A poppet rises and falls inside a welded bellows that must not be twisted. Design the bush that keeps it straight and stops it turning. Zero is the shoulder face in the fixed plate; down is towards the poppet.

- The plate's bore is 22 mm and runs 7 mm down. Below it is the bellows, 22 mm inside.
- The poppet's stainless boss is 17.9 mm across, with a keyway 3 mm wide whose floor is 7.2 mm from the axis. The keyway keeps its full width down to 21.3 mm below the boss's top, then ends round. In the top 10.7 mm it opens into a pocket in the boss, where a circlip reaches 7.85 mm from the axis.
- The boss's top moves from 12.5 mm below zero (shut) to 4.5 mm above (open). In the open position the poppet's disc is 18.5 mm below zero.
- Above zero a 24 mm bore leaves room up to 4.5 mm.
- Torque from the stem: up to 0.3 N·m shut, 0.7 N·m open.
- Air side, 5 to 60 °C in use, baked to 150 °C.
- 3,000 a year.

Stainless sliding on stainless would gall, so the bush is bronze CuSn12, turned, with its bore broached to leave one spline.

The bore is 18 mm, 0.1 mm over the boss. The spline is 2.94 mm wide, which lets the poppet turn by about 0.5° either way, counting the play in the bore. Its flank overlaps the keyway by 0.95 mm, and its tip, 8 mm from the axis, passes the circlip by 0.15 mm. Shut, 0.3 N·m at 8.5 mm radius is 35 N on about 3.7 mm², or 10 MPa.

Length is the main compromise. The bush reaches 16.7 mm down, which leaves 1.8 mm to the disc when open and only 0.1 mm to the start of the keyway's round end, yet holds only about 4 mm of the boss when shut.

The top 5 mm is 22.04 mm across and grips the plate. Below that it drops to 20.8 mm, 0.6 mm clear of the bellows all round. A 23 mm shoulder, 1.5 mm thick, sets the depth.

The part in CadQuery (millimetres):

```python
"""Guide."""

import cadquery as cq

EDGE, FIT = 0.3, 0.1  # broken edge; play of the boss in the bore
BELLOWS_BORE = 22
BOSS_D = 17.9
GUIDE_D, GUIDE_L, GUIDE_SEAT, GUIDE_PRESS = 20.8, 16.7, 5, 0.04
SPLINE_W = 3
SPLINE_PLAY = 0.06
SPLINE_BORE = 16
SHOULDER_D = 23
SHOULDER_T = 1.5


def barrel(d, z0, z1):
    """A cylinder on the z axis from z0 to z1."""
    return cq.Workplane("XY", origin=(0, 0, z0)).circle(d / 2).extrude(z1 - z0)


def guide_bore():
    """The guide's bore with its one spline."""
    spline = (
        cq.Workplane("XY", origin=(0, 0, -GUIDE_L))
        .center(0, BOSS_D / 2)
        .rect(SPLINE_W - SPLINE_PLAY, BOSS_D)
        .extrude(2 * GUIDE_L)
    )
    return (
        barrel(BOSS_D + FIT, -GUIDE_L, GUIDE_L)
        .cut(spline)
        .union(barrel(SPLINE_BORE, -GUIDE_L, GUIDE_L))
    )


guide = (
    barrel(BELLOWS_BORE + GUIDE_PRESS, -GUIDE_SEAT, 0)
    .faces("<Z")
    .edges()
    .chamfer(EDGE)
    .union(barrel(SHOULDER_D, 0, SHOULDER_T))
    .union(barrel(GUIDE_D, -GUIDE_L, 0))
    .cut(guide_bore())
)

result = guide
```
